- The rim of a work shoe: the upper is stitched to it, and it ties the upper to the sole.
- Datum: the point under the ankle; x to the rear, y sideways.
- Outer edge: flush with a sole drawn round two circles, radius 58 at x = -163 and radius 45 at x = 37.
- Inside it a separate foot plate, 3 mm thick, moves slightly on load cells. Its outline runs round circles of radius 40 at x = -100 and radius 30 at x = 40.
- Eight M3 screws go down into posts at (63, ±25), (25, ±36.5), (-15, ±39) and (-55, ±42).
- Its underside is also glued to a foam midsole, which alone holds it down ahead of the screws.
- An insole lies across rim and plate, so their tops should be level.
- As the heel rises, the screws lift shoe and ankle, about 1.5 kg.
- The toe bends ahead of x = -140. Wet use.
- Make 40 a year.

Stitches, screws and a bending toe all meet in this rim, so I use sole leather. It holds a seam near its edge, doesn't crack at the toe as a stiff plastic might, and is cut flat.

It is 3 mm thick, level with the foot plate, so the insole lies on one surface. Only the screws' button heads stand above it, by 1.65 mm, and they sink into the insole's 4 mm of foam. The opening follows the plate's outline with 1 mm all round, which lets the plate press on its cells without rubbing.

That leaves a rim about 11 mm wide at the heel and 13 mm along the sides, with solid leather ahead of the plate, where the toe bends. The eight holes are 3.2 mm, close on M3, so each screw's head bears on leather all round. 1.5 kg is 15 N, or about 2 N a screw. The outline is symmetrical and fits either foot.

The model, in CadQuery:

```python
"""Welt. Sole leather. The upper is sewn to it, and its screws lift the sole plate as the heel rises."""

import math
import cadquery as cq


def pairs(*points):
    """Each point and its mirror image across the x axis."""
    return [(x, way * y) for x, y in points for way in (1, -1)]


SOLE = [(-163, 0, 58), (37, 0, 45)]                     # toe and heel circles
BALL_X = -140                                           # the plates end here, so that the toe bends
OUTSOLE_T = 6
PLATE_T = 4
MIDSOLE_T = 16
DECK_T = 3
MIDSOLE_Z = OUTSOLE_T + PLATE_T
DECK_Z = MIDSOLE_Z + MIDSOLE_T
DECK = [(BALL_X + 40, 0, 40), (40, 0, 30)]              # the foot plate
WELT_SCREWS = pairs((63, 25), (25, 36.5), (-15, 39), (-55, 42))


def egg(z, first, second, less=0):
    """An outline at height z round two circles (x, y, radius) on the x axis."""
    (a, _, r), (b, _, s) = first, second
    r, s = r - less, s - less
    lean = (r - s) / (b - a)
    rise = math.sqrt(1 - lean**2)
    return (
        cq.Workplane("XY", origin=(0, 0, z))
        .moveTo(a + r * lean, r * rise)
        .threePointArc((a - r, 0), (a + r * lean, -r * rise))
        .lineTo(b + s * lean, -s * rise)
        .threePointArc((b + s, 0), (b + s * lean, s * rise))
        .close()
    )


result = (
    egg(DECK_Z, *SOLE).extrude(DECK_T)
    .cut(egg(DECK_Z, *DECK, less=-1).extrude(DECK_T))
    .pushPoints(WELT_SCREWS)
    .circle(3.2 / 2)
    .cutBlind(DECK_T)
)
```
